Design the driven end of a music box drum. Zero is the drum's rear end, and distances run rearward along the axis.

- **Drum:** a wrapped steel strip, 13.2 mm outside, 0.3 mm wall, with a 0.04 mm seam that this part must close. At the seam is a notch 2.1 mm wide and 1.6 mm long. Comb tips start 2.1 mm inside the end at 7.0 mm radius, and may be set 0.35 mm nearer.
- **Axle:** fixed steel, 2.5 mm, starting at −0.6.
- **Driving wheel:** its hub face is at 1.5. Two sprung pawls, opposite each other, cover radii 5.6 to 6.8 mm; their free tips reach 0.7.
- **Duty:** carry up to 2.6 N mm clockwise, seen from the front. Let the pawls slip at about 2 N mm the other way, and below 20 N mm forward in a jam.

Greased, about 5 rpm, 100,000 a year.

The cap is a one-way clutch face, a press-fit collar and a bearing in one acetal moulding. Teeth and key all draw along the axis.

The rear flange, 15.4 mm across and 0.8 mm thick, carries 24 saw teeth 0.6 mm high. An even number lets both opposite pawls seat together. The driving faces slope at 62 degrees rather than standing upright, so a jam can push the pawls out; the long ramps let them click over backward.

The collar's 13.12 mm bore grips the 13.2 mm drum and closes its seam. It is 1.5 mm long and stops short of the comb. A 2 mm key fits the drum's notch with 0.05 mm each side, so torque does not depend on the grip. Its chamfered nose finds the notch first.

The hub ends at 1.47 mm, just past the teeth, and bears on the wheel's hub. The bore is 2.56 mm, for 0.06 mm of running play.

The model, in CadQuery:

```python
"""Ratchet cap."""

from math import pi, radians, tan
import cadquery as cq

DRUM_Y = 1
EDGE_BREAK = 0.2
DRUM_D = 13.2
DRUM_L = 20
SEAM_ANGLE = 200
COLLAR_D, COLLAR_L, INDEX_ANGLE, INDEX_W, INDEX_H, INDEX_L = 14.8, 1.5, 230, 1, 0.25, 0.7
RATCHET_D, RATCHET_T, RATCHET_W, RATCHET_H, RATCHET_TEETH = 15.4, 0.8, 2, 0.6, 24
RATCHET_FACE = 62  # slope of the driving faces: the pawls slip only in a jam
SOCKET_GRIP = 0.08
KEY_W = 2
KEY_H = 0.6
KEY_NOSE = 0.4
HUB_D = 4.2
LEAD_IN = 0.3
BLEND = 0.4
AXLE_D = 2.5
RUNNING_PLAY, END_PLAY = 0.06, 0.03  # on the diameter, and between this hub and the wheel's
WHEEL_AT = 12.5
AXLE_BORE = AXLE_D + RUNNING_PLAY


def circles_at(part, z):
    return part.edges("%CIRCLE").filter(lambda e: abs(e.Center().z - z) < 0.01)


def socket(web):
    """A web with a hub, and a collar that is pressed over the drum's end and shuts its seam."""
    collar = cq.Workplane().circle(COLLAR_D / 2).circle((DRUM_D - SOCKET_GRIP) / 2).extrude(COLLAR_L)
    hub = cq.Workplane().circle(HUB_D / 2).extrude(COLLAR_L)
    cap = cq.Workplane().circle(COLLAR_D / 2).extrude(-web).union(collar).union(hub)
    cap = circles_at(cap, COLLAR_L).sort(lambda e: e.radius())[1].chamfer(EDGE_BREAK)
    return circles_at(cap, 0).sort(lambda e: e.radius())[0].fillet(BLEND)


def saw_tooth(height, radius, width):
    """One tooth of the face ratchet: its driving face rises from the x axis, and its ramp falls toward +y."""
    return (
        cq.Workplane("YZ")
        .polyline([(0, 0), (pi * RATCHET_D / RATCHET_TEETH, 0), (height / tan(radians(RATCHET_FACE)), height)])
        .close()
        .extrude(RATCHET_D)
        .intersect(cq.Workplane().circle(radius).extrude(RATCHET_D, both=True))
        .cut(cq.Workplane().circle(radius - width).extrude(RATCHET_D, both=True))
    )


tooth = saw_tooth(RATCHET_H, RATCHET_D / 2, RATCHET_W)
key = (  # its chamfers find the notch before the collar grips
    cq.Workplane("YZ", origin=(DRUM_D / 2 - KEY_H, 0, 0))
    .center(0, -COLLAR_L / 2)
    .rect(KEY_W, COLLAR_L)
    .extrude(KEY_H + LEAD_IN)
    .edges("|X")
    .edges("<Z")
    .chamfer(KEY_NOSE)
)
cap = (
    socket(RATCHET_T)
    .rotate((0, 0, 0), (1, 0, 0), 180)
    .union(key.rotate((0, 0, 0), (0, 0, 1), SEAM_ANGLE))
    .union(cq.Workplane().circle(RATCHET_D / 2).extrude(RATCHET_T))
    .union(cq.Workplane().circle(HUB_D / 2).extrude(WHEEL_AT - END_PLAY - DRUM_Y - DRUM_L / 2))
)
cap = circles_at(cap, RATCHET_T).sort(lambda e: e.radius())[0].fillet(BLEND)
cap = cap.faces(">Z").workplane().hole(AXLE_BORE)
rib = (  # index rib
    cq.Workplane()
    .box(2 * INDEX_H, INDEX_W, INDEX_L, centered=(True, True, False))
    .translate((COLLAR_D / 2, 0, -INDEX_L))
    .rotate((0, 0, 0), (0, 0, 1), INDEX_ANGLE)
)
teeth = (
    cq.Workplane(origin=(0, 0, RATCHET_T))
    .polarArray(0, 0, 360, RATCHET_TEETH)
    .eachpoint(lambda loc: tooth.val().moved(loc), True)
)

result = cap.union(rib).union(teeth)
```
